- Ties the top of a generator's inverter to the frame, so that it cannot rock on its lower brackets.
- Datum: the upper bolt's axis at the inverter's back; x points through the inverter toward the frame's end, z up.
- The M6 bolt enters from the inverter's side and is tightened from there only.
- The inverter's top is at z = 17; its front face is at x = 99.
- The petrol tank's floor lies over it at z = 31, as far as x = 77.
- The frame's end rail offers a vertical steel face at x = 114.5, from z = 29 to z = 63, 1.5 thick.
- Load: 75 N along x at the bolt in a 5 g knock.
- Outdoor air, engine vibration; 30,000 a year.

Only 14 mm are free between inverter and tank, so the stay crosses there as a flat strap. It is 3.04 thick and runs from z = 19 to z = 22, 2 mm above the inverter and 9 mm below the tank.

From the bolt it rises, turns over the inverter, and turns up again at x = 111.4, 12 mm clear of the front face. Its outer side then lies flat on the rail. It ends at z = 55, which gives 26 mm of overlap to weld.

The load bends it most at the rail's lower edge: 75 N × 29 mm / 55.5 mm³ = 39 MPa with a width of 36.

Both bends are parallel and the width is constant, so a progressive die makes it from DC01 strip. The lower ear has corners of 8 radius and an 8 mm hole for an M6 weld nut, because the bolt is reached from one side.

The part in CadQuery (millimetres):

```python
"""Inverter stay. Reaches over the inverter to the end rail's apron."""

import cadquery as cq

GA16 = 1.52
GA11 = 3.04
WELD_HOLE = 8  # takes the centring collar of a DIN 929 M6 weld nut
RAIL_Z = 420
END_RAIL_X = 258
ENGINE_AT = (-42, 15, 244)
BOX_Z = (-113, 130)
BOX_BACK = 184
BOX_HANGER = (-38, 113)
BOX_BRACKET_W = 36
BOX_BRACKET_EAR = 12

STAY_RISE = BOX_Z[1] + 2 - BOX_HANGER[1]

apron = END_RAIL_X - GA16 - ENGINE_AT[0] - BOX_BACK
top = RAIL_Z - 8 - ENGINE_AT[2] - BOX_HANGER[1]


def bends(*points):
    """The edges across the strap at these points of its section."""
    first, second = [cq.selectors.NearestToPointSelector((x, 0, z)) for x, z in points]
    return first + second


# A bent strap that begins with an ear for a weld nut; the origin is on the inverter's back, at the bolt.
result = (
    cq.Workplane("XZ")
    .polyline([
        (0, -BOX_BRACKET_EAR),
        (0, STAY_RISE),
        (apron, STAY_RISE),
        (apron, top),
        (apron - GA11, top),
        (apron - GA11, STAY_RISE + GA11),
        (-GA11, STAY_RISE + GA11),
        (-GA11, -BOX_BRACKET_EAR),
    ])
    .close()
    .extrude(BOX_BRACKET_W / 2, both=True)
    .edges(bends((0, STAY_RISE), (apron - GA11, STAY_RISE + GA11)))
    .fillet(GA11)
    .edges(bends((-GA11, STAY_RISE + GA11), (apron, STAY_RISE)))
    .fillet(2 * GA11)
    .edges("|X and <Z")
    .fillet(8)
    .faces("<X")
    .workplane(origin=(0, 0, 0))
    .hole(WELD_HOLE, GA11)
)
```
